Design the hub that carries two folding blades on a drone's motor. Datum: the top of the motor's bell on the shaft's axis, z up.

- Motor: a 14 mm centring boss 3 mm high; four tapped M4 holes on a 26 mm circle. The bell is 89 mm across and turns with the hub.
- Blades: eyes 32 mm across and 9 mm thick, with steel bushes of 12 mm bore, chamfered 0.5 mm at both ends of the bore, swinging about upright axes 38 mm from the shaft.
- Each eye lies between two 0.5 mm washers of 14 mm bore, with a wave washer 0.8 mm high on top.
- A flat 3 mm plate covers the hub and both eyes. It is held by M4 × 30 screws into the motor and an M5 × 10 screw at each blade axis.
- Each blade pulls 2.3 kN outward at 3900 rpm and lifts 74 N. Torque is 5.5 N m.
- Chemicals, grit, frequent folding. 480 a year.

The 2.3 kN pull governs, and the bushes need a hard surface to swing on. I mill the hub from one piece of 6061-T6 and hard anodise it.

A beam 32 mm wide and 8 mm thick joins the two blade axes, 3 mm clear of the bell. From it rise two 11.9 mm posts, which leave the 12 mm bushes free to turn. They are 10.8 mm high: eye, two washers and wave washer. The pull acts 5 mm above the beam, so a post standing alone would see 11.5 N m, or 70 MPa at its foot. The plate, screwed to its top, shares that. The foot has a 1 mm fillet, which the washers' bore and the bushes' chamfers clear.

The middle is a 36 mm column, as high as the posts. The plate lies flat on it, and the M4 screws clamp through solid metal. The column clears the blades' eyes by 4 mm.

CAD program (CadQuery, mm):

```python
"""Hub."""

import math
import cadquery as cq

SIDES = (-1, 1)
PITCH = {3: 0.5, 4: 0.7, 5: 0.8, 8: 1.25}
CLEAR = {3: 3.4, 4: 4.5, 5: 5.5, 8: 8.5}
LEAD_IN = 0.5
BLADE_PIVOT = 38
HUB_D = 36
HUB_PILOT = 14
HUB_PCD = 26
HUB_BEAM = 32
HUB_BEAM_Z = (3, 11)
HUB_BLEND = 6
ROOT_T = 9
WASHER_T = 0.5
POST_D = 11.9
POST_FILLET = 1
POST_THREAD = 8.5
WAVE = (19, 12.2, 0.2, 0.8)  # wave washer: outside, bore, sheet, working height of its free 1.2
HUB_H = HUB_BEAM_Z[1] + ROOT_T + 2 * WASHER_T + WAVE[3]


def drill_depth(d, depth):
    return depth + 2.5 * PITCH[d]


def tapped_holes(body, spots, d, depth):
    return (
        body.pushPoints(spots).hole(d, depth)
        .pushPoints(spots).hole(d - PITCH[d], drill_depth(d, depth))
    )


def hub_beam():
    thickness = HUB_BEAM_Z[1] - HUB_BEAM_Z[0]
    base = cq.Workplane("XY", origin=(0, 0, HUB_BEAM_Z[0]))
    root = math.sqrt(HUB_D ** 2 - HUB_BEAM ** 2) / 2
    return (
        base.circle(HUB_D / 2).extrude(thickness)
        .union(base.slot2D(2 * BLADE_PIVOT + HUB_BEAM, HUB_BEAM).extrude(thickness))
        .edges("|Z")
        .filter(lambda e: abs(abs(e.Center().x) - root) < 0.1)
        .fillet(HUB_BLEND)
    )


pivots = [(s * BLADE_PIVOT, 0) for s in SIDES]

hub = (
    cq.Workplane("XY")
    .circle(HUB_D / 2)
    .extrude(HUB_H)
    .union(hub_beam())
    .faces("<Z")
    .workplane(origin=(0, 0, 0))
    .cskHole(HUB_PILOT, HUB_PILOT + 2 * LEAD_IN, 90)
    .polarArray(HUB_PCD / 2, 45, 360, 4)
    .hole(CLEAR[4])
)

# the blades swing on these posts, and the plate ties their tops
posts = (
    cq.Workplane("XY", origin=(0, 0, HUB_BEAM_Z[1]))
    .pushPoints(pivots)
    .circle(POST_D / 2)
    .extrude(HUB_H - HUB_BEAM_Z[1])
)
hub = (
    hub.union(posts)
    .edges("%CIRCLE")
    .filter(lambda e: abs(e.radius() - POST_D / 2) < 0.001 and abs(e.Center().z - HUB_BEAM_Z[1]) < 0.001)
    .fillet(POST_FILLET)
)

top = hub.copyWorkplane(cq.Workplane("XY", origin=(0, 0, HUB_H)))
result = tapped_holes(top, pivots, 5, POST_THREAD)
```
